The palm side of a robot's left hand, which also carries the thumb. Datum: wrist centre; the palm looks to −x, fingers point to −z.

- The back shell meets it at x = 6. The hand is 56 mm wide at the wrist and 94 mm from z = −70 to −92.
- An inner frame plate has its face at x = 8, with 3.4 mm holes at y = 0, z = −32 and −70.
- Four fingers curl in below z = −87, within y = ±40.
- The thumb lies in the plane y = −30. It is 14 mm wide at its hub, and swells to 17.2 mm at 22 mm from its pin. It turns on a 3 mm steel pin at x = −55, z = −55, from y = −42 to −12.
- From the pin, a line rises toward the hand at 37°. The thumb's servo (23.5 × 17 × 8 mm) lies along it, output 24 mm from the pin, ear holes at 16 and 45.5 mm, y = −18. A lid closes it from above. The servo's 9 mm crank drives the thumb through a link, and sweeps to 12 mm below the line.
- The pin takes 30 N.
- 60 a year, touched by guests.

A thin shell, a slanting thumb base and a servo bay in one piece would need a mould with several slides. At 60 a year I print it in PA12 powder, then sand and paint it.

The palm's wall is 2 mm, and 1.2 mm below z = −90, where the outside steps in. The thumb's base is left solid apart from its pockets, since it carries the pin and the servo. The thumb's hub runs in a 14.6 mm slot between two cheeks, and the pin is pressed through both. Printing can't hold a press fit, so the hole is printed at 2.5 mm and reamed to 2.95 mm. If it were printed at 2.95 mm, a hole that came out larger would leave the reamer nothing to cut and the pin loose. From 2.5 mm, a hole that comes out 0.3 mm too large still leaves it 0.15 mm.

The servo drops in from the upper side and its ears land on a floor. Screws through the lid bite into 1.7 mm holes there, so they hold lid and servo together.

Two 8 mm bosses reach the frame plate at x = 8 and take screws from the back of the hand, so none show in the palm. The shell is cut away below z = −87 for the curling fingers.

The part in FreeCAD (millimetres):

```python
"""Left palm."""

import math
import FreeCAD as App
import Part
from FreeCAD import Vector


def polar(radius, degrees, x=0, y=0):
    return x + radius * math.cos(math.radians(degrees)), y + radius * math.sin(math.radians(degrees))


CENTRE = [(0, 0)]
QUARTER = 12  # points to a quarter of a section
HAND_WALL = 2
SEAM = 0.3  # the gap between palm and back shell, half of it on each side


def row(z, half, front, back, n=2.5, x=0):
    """One level of a body: half its width, its depth before and behind (x, 0), and fullness n."""
    return z, half, front, back, n, x


HAND = (row(-104, 17, 45, 45, 4, x=3), row(-92, 19, 47, 47, 4, x=3), row(-70, 21, 47, 47, 3.6, x=2), row(-45, 24, 45, 45, 3.2, x=0), row(-25, 26, 40, 40, 2.8), row(-12, 27, 34, 34, 2.4), row(-1, 27, 28, 28, 2))
THUMB_BASE = (row(-57, 22, 15, 15, 2.6), row(-36, 21, 19, 19, 2.8), row(-14, 16, 18, 18, 3), row(3, 13, 17, 17, 3), row(12.5, 10, 15, 15, 3))
KNUCKLE_BAND_Z, PALM_DIMPLE = -90, [(-8, -55)]  # the hand's shells step in toward the fingers; a blind dimple, without a screw, in the palm's front edge
PILOT = {2.2: 1.7, 2.9: 2.3}  # for screws that form their thread in nylon
KNUCKLE = (4, -100)
FINGERS = {"index": (-31.5, -76)}  # its plane, and its servo's axis
PIN_PRINTED = 2.5  # the hole for the thumb's 3 mm pin; after printing it is reamed to 2.95 for a press fit
FINGER_W = 14
MICRO_OFF = 3.5
MICRO_EARS = [(8, -8.5), (-21.5, -8.5)]
PALM_X, HAND_SPLIT, HAND_BOLTS = 8, 6, [(0, -32), (0, -70)]
THUMB_AT = (-55, -55)
THUMB_LEAN = 37
THUMB_Y = 25
THUMB_PLANE = 30
FAR = 2000  # further than any piece reaches
X, Y, Z = Vector(1, 0, 0), Vector(0, 1, 0), Vector(0, 0, 1)
FRONT = App.Placement(Vector(0, 0, 0), App.Rotation(X, Z, -Y, "ZXY"))  # x across, z up; extrudes forward
SIDE = App.Placement(Vector(0, 0, 0), App.Rotation(Y, Z, X, "ZXY"))  # y across, z up; extrudes to the robot's left


def slab(x=(-FAR, FAR), y=(-FAR, FAR), z=(-FAR, FAR)):
    """The box between these bounds."""
    (x0, x1), (y0, y1), (z0, z1) = sorted(x), sorted(y), sorted(z)
    return Part.makeBox(x1 - x0, y1 - y0, z1 - z0, Vector(x0, y0, z0))


def rods(d, spots, start, end, plane):
    """Cylinders at the spots of a plane, between two levels: bosses to add, or holes to cut."""
    way = plane.Rotation.multVec(Z)
    return [Part.makeCylinder(d / 2, abs(end - start), plane.multVec(Vector(u, v, min(start, end))), way) for u, v in spots]


def levels(rows, step):
    """Rows at even steps, on curves that pass through the given ones and never overshoot them."""
    runs = [math.hypot(b[0] - a[0], max(abs(b[i] - a[i]) for i in (1, 2, 3))) for a, b in zip(rows, rows[1:])]
    rates = [[(v - u) / h for u, v in zip(a, b)] for a, b, h in zip(rows, rows[1:], runs)]
    slopes = [rates[0], *([2 * p * q / (p + q) if p * q > 0 else 0 for p, q in zip(a, b)] for a, b in zip(rates, rates[1:])), rates[-1]]
    starts, out = [0], []
    for run in runs:
        starts.append(starts[-1] + run)
    count = min(max(round(starts[-1] / step), 5), 36)
    for i in range(count + 1):
        s = i * starts[-1] / count
        k = min(sum(start <= s for start in starts) - 1, len(runs) - 1)
        t, h = (s - starts[k]) / runs[k], runs[k]
        out.append([(1 + 2 * t) * (1 - t) ** 2 * a + t * (1 - t) ** 2 * h * p + t * t * (3 - 2 * t) * b + t * t * (t - 1) * h * q for a, b, p, q in zip(rows[k], rows[k + 1], slopes[k], slopes[k + 1])])
    return out


def quarter(half, depth, n, count):
    """Points on a quarter of a rounded section, from its side toward its middle."""
    ways = [polar(1, 90 * k / count) for k in range(count + 1)]
    return [(half * c / r, depth * s / r) for c, s in ways for r in [(abs(c) ** n + abs(s) ** n) ** (1 / n)]]


def section(level):
    """Points round one level, anticlockwise."""
    z, half, front, back, n, x = level
    rear = quarter(half, back, n, QUARTER)
    fore = quarter(half, front, n, QUARTER)
    arc = [(u, -v) for u, v in fore[::-1]] + rear[1:]
    points = arc + [(-u, v) for u, v in arc[-2:0:-1]]
    return [Vector(x + u, v, z) for u, v in points]


def wire_through(points):
    curve = Part.BSplineCurve()
    curve.interpolate(Points=points, PeriodicFlag=True, Parameters=[float(i) for i in range(len(points) + 1)])
    return Part.Wire([curve.toShape()])


def body(rows, wall=0.0, step=12):
    """The smooth solid through the rows; with wall, all that lies so far inside it. It then runs on past its ends."""
    grid = [section(level) for level in levels(rows, step)]
    if wall:
        rings = []
        for i, ring in enumerate(grid):
            below, above = grid[max(i - 1, 0)], grid[min(i + 1, len(grid) - 1)]
            ways = [(q - p).normalize() for p, q in zip(ring, ring[1:] + ring[:1])]
            ways = [ways[-1], *ways]
            rings.append([p - (ways[j] + ways[j + 1]).cross(above[j] - below[j]).normalize() * wall for j, p in enumerate(ring)])
        for end, way in ((0, 1), (-1, -1)):
            level = grid[end][0].z - way * 0.5
            rings[end] = [p + (q - p) * ((level - p.z) / (q.z - p.z)) for p, q in zip(rings[end], rings[end + way])]
        grid = rings
    return Part.makeLoft([wire_through(ring) for ring in grid], True, False, False, 8)


THUMB_ORIGIN = Vector(THUMB_AT[0], 0, THUMB_AT[1])
THUMB_OUT = Vector(-math.cos(math.radians(THUMB_LEAN)), 0, -math.sin(math.radians(THUMB_LEAN)))  # out along the thumb's base
THUMB_ACROSS = Vector(math.sin(math.radians(THUMB_LEAN)), 0, -math.cos(math.radians(THUMB_LEAN)))


def thumb_base():
    place = App.Placement(THUMB_ORIGIN - Y * THUMB_Y, App.Rotation(THUMB_ACROSS, -Y, THUMB_OUT, "ZXY"))
    return body(THUMB_BASE).transformed(place.toMatrix())


def thumb_knuckle():
    """The thumb is hung and driven like an outer finger: z runs from its knuckle up the base, and x to the upper side."""
    return App.Placement(THUMB_ORIGIN - Y * THUMB_PLANE, App.Rotation(-THUMB_ACROSS, -Y, -THUMB_OUT, "ZXY"))


SHORT_REACH, LANE = FINGERS["index"][1] - KNUCKLE[1], FINGER_W / 2 + 0.3
THUMB_BOLTS = [(v - MICRO_OFF, SHORT_REACH - u) for u, v in MICRO_EARS]


def thumb_pocket():
    """The bay of the thumb and its servo, open toward the upper side."""
    corners = [(LANE, -20), (LANE, 49.5), (-20.8, 49.5), (-20.8, 12), (-LANE, 12), (-LANE, -20)]
    outline = Part.makePolygon([Vector(-0.5, y, z) for y, z in corners + corners[:1]])
    return Part.Face(outline).extrude(Vector(40.5, 0, 0))


def hand_skin():
    """The palm, with the base of the thumb."""
    inset = body(HAND, 0.8, step=10)
    steps = [slab(z=(-FAR, KNUCKLE_BAND_Z)), *rods(4, PALM_DIMPLE, 30, 60, FRONT)]
    skin = body(HAND, step=10).cut([piece.cut(inset) for piece in steps])
    skin = skin.fuse(thumb_base())
    skin = skin.common(slab(x=(HAND_SPLIT - SEAM / 2, -FAR)))
    return skin.cut(body(HAND, HAND_WALL, step=10))


def hand_shell():
    matrix = thumb_knuckle().toMatrix()
    core = body(HAND, 1, step=10)
    shell = hand_skin().fuse([rod.common(core) for rod in rods(8, HAND_BOLTS, PALM_X, -40, SIDE)])
    shell = shell.cut([*rods(PILOT[2.9], HAND_BOLTS, PALM_X, -4, SIDE), slab((-40, -2), (-40.5, 40.5), (-120, -87))])
    shell = shell.fuse(slab((-9, 0), (-17, -7), (30, 49)).transformed(matrix))  # carries the servo's inner ear
    servo, link, thumb = slab((-4.3, 0), (-20.8, -3.2), (18.7, 42.8)), slab((-12.6, 0), (-3.3, LANE), (0, 37)), slab((-40, 0), (-LANE, LANE), (-20, 13))
    holes = [*rods(PILOT[2.2], THUMB_BOLTS, -8.5, 0, SIDE), *rods(PIN_PRINTED, CENTRE, -30, 30, FRONT)]
    room = thumb_pocket().fuse([servo, link, thumb, *holes]).removeSplitter()
    shell = shell.cut(room.transformed(matrix))
    return max(shell.Solids, key=lambda solid: solid.Volume)


result = hand_shell()
Part.show(result)
```
